This is the underside of the yoke between the boom's tip and the glass-holding head. Datum is the upright kingpin axis, x pointing away from the boom. The kingpin's boss is 80 mm across and passes through. Two yoke side plates stand on the part from x = −148 to −50, outer faces 32 mm either side of centre. The head swings about the kingpin 90° each way and locks every 15°; its lower arm passes 16 mm below the side plates' lower edges. A 30 mm proximity switch in that arm, 110 mm from the axis, must see metal only when the head is straight, from 2 mm below. With 800 kg of glass, the boss presses on the part with about 35 kN toward the boom. 120 a year.

The part closes the yoke to a box and carries the boss's push back to the side plates. It is S355 plate, 12 mm thick, which leaves about 4 mm to the head's arm.

At the boom end it is 92 mm wide, 14 mm past each side plate, for a fillet weld. It runs forward to a 58 mm radius round the boss, a ring nearly 18 mm wide. Even its two sides alone, 427 mm² together, would take 35 kN at 82 MPa. The boss hole is 80.4 mm, for fitting before welding.

A finger 16 mm wide runs out past the 110 mm radius as the switch's target. One lock position away, the switch's centre is 28 mm to the side, so its face misses the finger by 5 mm. Cutting the finger in one piece with the floor saves a bracket that could be knocked out of place. Laser cutting gives the whole outline.

CAD program (build123d, mm):

```python
"""Yoke floor."""

import math
from build123d import *

KING_X = 210  # tilt axis to swivel axis
WELD_GAP = 0.4  # round a boss that is welded into a plate
BOSS_D = 80
YOKE_FROM = 62
YOKE_PLATE_T = 12
YOKE_PLATE_W = 92
INDEX_R = 110
FINGER_W = 16


def sin(a): return math.sin(math.radians(a))


def cos(a): return math.cos(math.radians(a))


def polar(r, a, at=(0, 0)): return at[0] + r * cos(a), at[1] + r * sin(a)


def heading(a, b): return math.degrees(math.atan2(b[1] - a[1], b[0] - a[0]))


def belt(*rounds):
    """A face inside a belt laid anticlockwise round circles (x, y, r); r < 0 is a hollow, r = 0 a corner."""
    runs = []
    for a, b in zip(rounds, (*rounds[1:], rounds[0])):
        out = heading(a, b) - 90 - math.degrees(math.asin((b[2] - a[2]) / math.dist(a[:2], b[:2])))
        runs.append((polar(a[2], out, a), polar(b[2], out, b), out))
    edges = []
    for c, before, after in zip(rounds, (runs[-1], *runs), runs):
        if c[2]:
            sweep = (after[2] - before[2]) % 360 - (360 if c[2] < 0 else 0)
            edges.append(Edge.make_three_point_arc(before[1], polar(c[2], before[2] + sweep / 2, c), after[0]))
        edges.append(Edge.make_line(after[0], after[1]))
    return Face(Wire(edges))


def holes(d, points):
    with Locations(*points):
        Circle(d / 2, mode=Mode.SUBTRACT)


with BuildPart() as part:
    with BuildSketch():
        add(belt((YOKE_FROM - KING_X, -YOKE_PLATE_W / 2, 0), (0, 0, BOSS_D / 2 + 18), (YOKE_FROM - KING_X, YOKE_PLATE_W / 2, 0)))
        SlotCenterPoint((INDEX_R / 2, 0), (INDEX_R, 0), FINGER_W)
        holes(BOSS_D + WELD_GAP, [(0, 0)])
    extrude(amount=YOKE_PLATE_T)

result = part.part
```
